Cover the right half of the neck that carries a robot's screen. Steel inside bears the screen, so the cover takes only knocks, wiping and what is glued to it: the speaker and the camera panel. Places are given behind the robot's axis and above the tray: screen hinge, 26 mm across, at 162/258; stop rod, 10 mm, at 146/226; M4 threads at 160/194 and 152/132, in a steel face 58 mm from the mid-plane; a 66 mm speaker, with a flat rim 4 mm wide, at 101/40. On the mid-plane, where a matching left half meets it, sit a camera panel of 44.2 x 20.2 mm at 50/69, on a front that slopes 33 degrees, and the screen's lead at 125/184, needing 56 x 14 mm. The screen's arms pass 83 mm from the mid-plane. The foot meets a foam strip 1.5 mm thick, 192 mm wide over both halves, that ends 160 behind. 300 a year.

With a grille, deep screw seats and a double-curved edge, this is a moulding: PC-ABS, 3 mm thick, drawn sideways from the mid-plane. The side leans in by 4 degrees, from 96 mm at the foot to about 78 at the hinge, which leaves 5 mm to the screen's arms there and about 1 mm at their lower edge. Outer edges are rounded by 11 mm.

The two M4 screws sit in wells that reach down to the steel face, so the cover is clamped on steel and the heads lie out of the way of cloths. The hinge passes a 28 mm hole and the rod one of 11.5, so neither rubs. Sixty-one holes of 4 mm make a hexagon. The inner 37 let the speaker out. Of the outer 24, 18 lie mostly over its glued rim and add little; the six at the corners, 33.6 mm from the middle, lie mostly outside the rim, which ends at 33, and let a wet cloth drip into the neck. GRILLE_RINGS must come down to 3, which leaves just the 37.

Camera and lead openings are cut half into this cover, so it can be taken off sideways once the screen and its stop rod are off. The seam is 0.5 mm. The foot ends 1 mm above the tray and squeezes the foam by a third.

The part in build123d (millimetres):

```python
"""Neck right.

y runs backward from the robot's axis, and z up from the floor, with the tray at PLINTH_Z. The robot's right is -x.
"""

import math
from functools import cache
from build123d import *

WALL = 3  # formed and moulded covers
SEAM = 0.5  # the gap between the two covers; each gives half of it
DRAFT = 1
PLINTH_Z = 924
NECK_GAP = 1
NECK_W, NECK_LEAN, NECK_EDGE_R, NECK_REAR, NECK_BARREL_R = 192, 4, 11, 160, 33
NECK = [(-56, PLINTH_Z, 0), (76, 1010, 30), (121, 1010, 5)]
NECK_BACK = [(190, 1060, 400), (NECK_REAR, PLINTH_Z, 0)]
GRILLE_AT, GRILLE_D, GRILLE_PITCH, GRILLE_RINGS = (101, 964), 4, 8.4, 4
NECK_SCREWS = [(160, 1118), (152, 1056)]
FACE_CAMERA_Y, FACE_CAMERA_W, FACE_CAMERA_H = 50, 44, 20
SCREEN_AT = (0, 95, 1195)
SCREEN_LEAN = 11
PIVOT_BEHIND = 68
STOP_ROD_D, STOP_ROD_R, STOP_ROD_ANGLE = 10, 36, 26  # under the pivot and that far ahead of plumb
CLEAR = {3: 3.4, 4: 4.5, 5: 5.5, 6: 6.6, 8: 9}
CHEEK_X = 58
NECK_SLOT_Z = 1108
HINGE_D = 26


def sin(degrees):
    return math.sin(math.radians(degrees))


def cos(degrees):
    return math.cos(math.radians(degrees))


def tan(degrees):
    return math.tan(math.radians(degrees))


def outline(corners, inset=0):
    """A polygon through corners (u, v) or (u, v, radius), drawn in by inset."""
    if sum(a[0] * b[1] - a[1] * b[0] for a, b in zip(corners, [*corners[1:], corners[0]])) < 0:
        corners = corners[::-1]
    points, runs = [Vector(c[0], c[1]) for c in corners], []
    for k, corner in enumerate(corners):
        before, after = (points[k] - points[k - 1]).normalized(), (points[(k + 1) % len(points)] - points[k]).normalized()
        turn = math.atan2(before.cross(after).Z, before.dot(after))
        point = points[k] + Vector(0, 0, 1).cross(before + after) * (inset / (1 + before.dot(after)))
        radius = max(corner[2] - inset * math.copysign(1, turn), 0) if len(corner) > 2 and corner[2] else 0
        reach = radius * abs(math.tan(turn / 2))
        runs.append((point - before * reach, before, point + after * reach))
    with BuildSketch() as shape:
        with BuildLine():
            for (start, way, end), (following, _, _) in zip(runs, [*runs[1:], runs[0]]):
                if (end - start).length > 1e-6:
                    TangentArc(start, end, tangent=way)
                if (following - end).length > 1e-6:
                    Line(end, following)
        make_face()
    return shape.face()


def slab(x=(-500, 500), y=(-500, 500), z=(0, 1500)):
    return Solid.make_box(x[1] - x[0], y[1] - y[0], z[1] - z[0], Plane((x[0], y[0], z[0])))


SCREEN = Plane(origin=SCREEN_AT, x_dir=(-1, 0, 0), z_dir=(0, cos(SCREEN_LEAN), -sin(SCREEN_LEAN)))  # z runs backward, y up the face
PIVOT = SCREEN.from_local_coords((0, 0, PIVOT_BEHIND))
STOP_ROD_AT = (PIVOT.Y - STOP_ROD_R * sin(STOP_ROD_ANGLE), PIVOT.Z - STOP_ROD_R * cos(STOP_ROD_ANGLE))
NECK_SLOPE = math.degrees(math.atan2(NECK[1][1] - NECK[0][1], NECK[1][0] - NECK[0][0]))
FACE_CAMERA = Plane(origin=(0, FACE_CAMERA_Y, PLINTH_Z + (FACE_CAMERA_Y - NECK[0][0]) * tan(NECK_SLOPE)), x_dir=(1, 0, 0), z_dir=(0, -sin(NECK_SLOPE), cos(NECK_SLOPE)))


def on_neck(y, z, side=1):
    """A place on the side of the neck, its z pointing outward."""
    return Plane(origin=(side * (NECK_W / 2 - (z - PLINTH_Z) * tan(NECK_LEAN)), y, z), x_dir=(0, 1, 0), z_dir=(side * cos(NECK_LEAN), 0, sin(NECK_LEAN)))


@cache
def neck_form(inset):
    """The robot's left half of the neck; it runs on below the plinth, where it is cut off."""
    r, low = NECK_BARREL_R, PLINTH_Z - 45
    foot = (NECK[0][0] - (PLINTH_Z - low) / tan(NECK_SLOPE), low)
    heel = (NECK_REAR - (NECK_BACK[0][0] - NECK_REAR) * (PLINTH_Z - low) / (NECK_BACK[0][1] - PLINTH_Z), low)
    side = outline([foot, NECK[1], (*NECK[2][:2], NECK[2][2]), (PIVOT.Y - r, PIVOT.Z + r, r - 3), (PIVOT.Y + r + 2, PIVOT.Z + r, r - 3), NECK_BACK[0], heel], inset)
    with BuildPart() as form:
        extrude(Plane.YZ * side, NECK_W / 2 + 10, taper=DRAFT)
        split(bisect_by=on_neck(0, PLINTH_Z).offset(-inset), keep=Keep.BOTTOM)
        fillet(form.faces().sort_by(Axis.X)[-1].edges().sort_by(Axis.Z)[1:], NECK_EDGE_R - inset)
        for y, z in NECK_SCREWS:
            add(Solid.make_cone(4.5 + inset * 0.7, 5.5 + inset * 0.7, 50, Plane(origin=(CHEEK_X + WALL - inset, y, z), z_dir=(1, 0, 0))), mode=Mode.SUBTRACT)
    return form.part


def grille_holes():
    n = GRILLE_RINGS
    return [(GRILLE_AT[0] + GRILLE_PITCH * (i + j / 2), GRILLE_AT[1] + GRILLE_PITCH * j * cos(30)) for j in range(-n, n + 1) for i in range(-n, n + 1) if abs(i + j) <= n]


def neck_notches(grow=0):
    """The openings on the seam between the two covers."""
    with BuildPart() as notches:
        with BuildSketch(FACE_CAMERA.offset(1)):
            SlotOverall(FACE_CAMERA_W + 0.4 + grow, FACE_CAMERA_H + 0.4 + grow)
        extrude(amount=-WALL - 2)
        with BuildSketch(Plane.XZ.offset(-NECK[2][0] + 2)), Locations((0, NECK_SLOT_Z)):  # the screen's lead
            SlotOverall(56 + grow, 14 + grow, rotation=90)
        extrude(amount=-12)
    return notches.part


@cache
def neck_half():
    with BuildPart() as half:
        add(neck_form(0))
        add(neck_form(WALL), mode=Mode.SUBTRACT)
        add(slab(x=(SEAM / 2, 500), z=(PLINTH_Z + NECK_GAP, 1500)), mode=Mode.INTERSECT)
        with BuildSketch(Plane.YZ.offset(CHEEK_X - 1)):
            with Locations(*NECK_SCREWS):
                Circle(CLEAR[4] / 2)
            with Locations((PIVOT.Y, PIVOT.Z)):
                Circle(HINGE_D / 2 + 1)
            with Locations(STOP_ROD_AT):
                Circle(STOP_ROD_D / 2 + 0.75)
            with Locations(*grille_holes()):
                Circle(GRILLE_D / 2)
        extrude(amount=NECK_W / 2, mode=Mode.SUBTRACT)
        add(neck_notches(), mode=Mode.SUBTRACT)
    return half.part


with BuildPart() as cover:
    add(neck_half().mirror(Plane.YZ))

result = cover.part
```
